This is the spindle of an optical encoder built into a servo motor. It takes rotation from a coupling and carries the code disc's hub, without backlash, at up to 2,000 rpm and 100 °C. One per motor, 6,000 a year.

Put z = 0 at the first bearing's front face, positive toward the motor.

- Bearings: two 608 (8 x 22 x 7), with a 2 mm spacer between their inner rings, so they end at z = -16. Only inner rings may be touched. They are pressed on.
- Hub: bears on the second bearing; bore 8, 5 deep, then a 2 mm web. An M4 x 10 screw through the web clamps the stack.
- Coupling: 22 mm disc, its face at z = 7.6. A tongue on it, 4 high and 3.04 wide, points at the spindle. It is slit and springs, and its root must be free to bend.
- The housing's throat is 27 across.

The spindle has to clamp two bearings and a hub in one stack, and drive them without play. It is turned from stainless steel 303, which cuts freely and does not rust beside the optics; the drive slot is milled.

The stem is 8.006 mm, a light press in the bearings. It ends at z = -20.5, 0.5 mm short of the hub's web, so the screw clamps hub, rings and spacer, and the web never bottoms on the stem. The M4 thread is 9.5 mm deep, of which the screw uses 7.5.

An 11.5 mm shoulder touches only the inner ring. Above it the head widens to 22 mm, the coupling's own diameter, with 2.5 mm to the throat all round. It ends at z = 7.2, which leaves the coupling 0.4 mm of axial play.

The slot is 3 mm wide, so the tongue is sprung 0.04 mm, and 4.2 mm deep. Its first 1.6 mm are 3.5 mm wide: this leads the tongue in and frees its root.

The model, in FreeCAD:

```python
"""Encoder shaft."""

import FreeCAD as App
import Part
from FreeCAD import Vector

FRONT_LENGTH, STACK_LENGTH, REAR_LENGTH = 46, 148, 64
STACK_AT = -FRONT_LENGTH - STACK_LENGTH  # rear face of the motor's stator laminations, from its mounting face
REAR_AT = STACK_AT - REAR_LENGTH
LEAD_IN = 0.5
TAIL_D, TAIL_AT = 22, -226.5
DRIVE_WIDE, DRIVE_DEEP = 3, 4.2  # the slots that the coupling runs in
DRIVE_MOUTH, DRIVE_MOUTH_DEEP = 3.5, 1.6  # their wider mouths lead the tongues in, and leave their roots free to bend
CUP_DEPTH = 28
ENCODER_AT = REAR_AT + CUP_DEPTH
SMALL_BEARING, SMALL_BEARING_TOP, SPACER = (8, 22, 7), -6.5, 2  # two 608, with a spacer between their inner rings
SMALL_SEAT_END = SMALL_BEARING_TOP - 2 * SMALL_BEARING[2] - SPACER
SMALL_SHOULDER_D = 11.5
SMALL_K5 = 0.006
COUPLING_WEB, COUPLING_PLAY = 2, 0.4  # the play on both sides takes the stator laminations' tolerance and growth
COUPLING_AT = TAIL_AT - COUPLING_PLAY - COUPLING_WEB / 2
HUB_BORE_DEEP = 5


def section(corners):
    """Half the section of a round piece, as corners (r, z)."""
    points = [Vector(r, 0, z) for r, z in corners]
    return Part.Face(Part.makePolygon(points + points[:1]))


def stepped(steps, way):
    """The corners (r, z) of a stepped shaft, from its free end; way: 1 if that end looks toward +z."""
    corners = []
    for d, z, lead in steps:
        corners += [(corners[-1][0], z)] if corners else []
        corners += [(d / 2 - lead, z), (d / 2, z - way * lead)]
    return corners


def drive_slot(z, way):
    slot = [
        Part.makeBox(wide, 2 * TAIL_D, deep, Vector(-wide / 2, -TAIL_D, min(z, z + way * deep)))
        for wide, deep in ((DRIVE_WIDE, DRIVE_DEEP), (DRIVE_MOUTH, DRIVE_MOUTH_DEEP))
    ]
    return slot[0].fuse(slot[1]).removeSplitter()


SPINDLE_TOP = COUPLING_AT - COUPLING_WEB / 2 - COUPLING_PLAY - ENCODER_AT - SMALL_BEARING_TOP
SPINDLE_END = SMALL_SEAT_END - SMALL_BEARING_TOP - HUB_BORE_DEEP + 0.5
SPINDLE_STEPS = [(SMALL_BEARING[0] + SMALL_K5, SPINDLE_END, LEAD_IN), (SMALL_SHOULDER_D, 0, 0.3), (TAIL_D, 1.2, 0.3)]
SPINDLE_THREAD = 9.5

profile = section([(0, SPINDLE_END), *stepped(SPINDLE_STEPS, -1), (TAIL_D / 2, SPINDLE_TOP), (0, SPINDLE_TOP)])
shaft = profile.revolve(Vector(0, 0, 0), Vector(0, 0, 1), 360)
shaft = shaft.cut(Part.makeCylinder(2, SPINDLE_THREAD, Vector(0, 0, SPINDLE_END)))  # M4
shaft = shaft.cut(drive_slot(SPINDLE_TOP, -1))

result = shaft.removeSplitter()
Part.show(result)
```
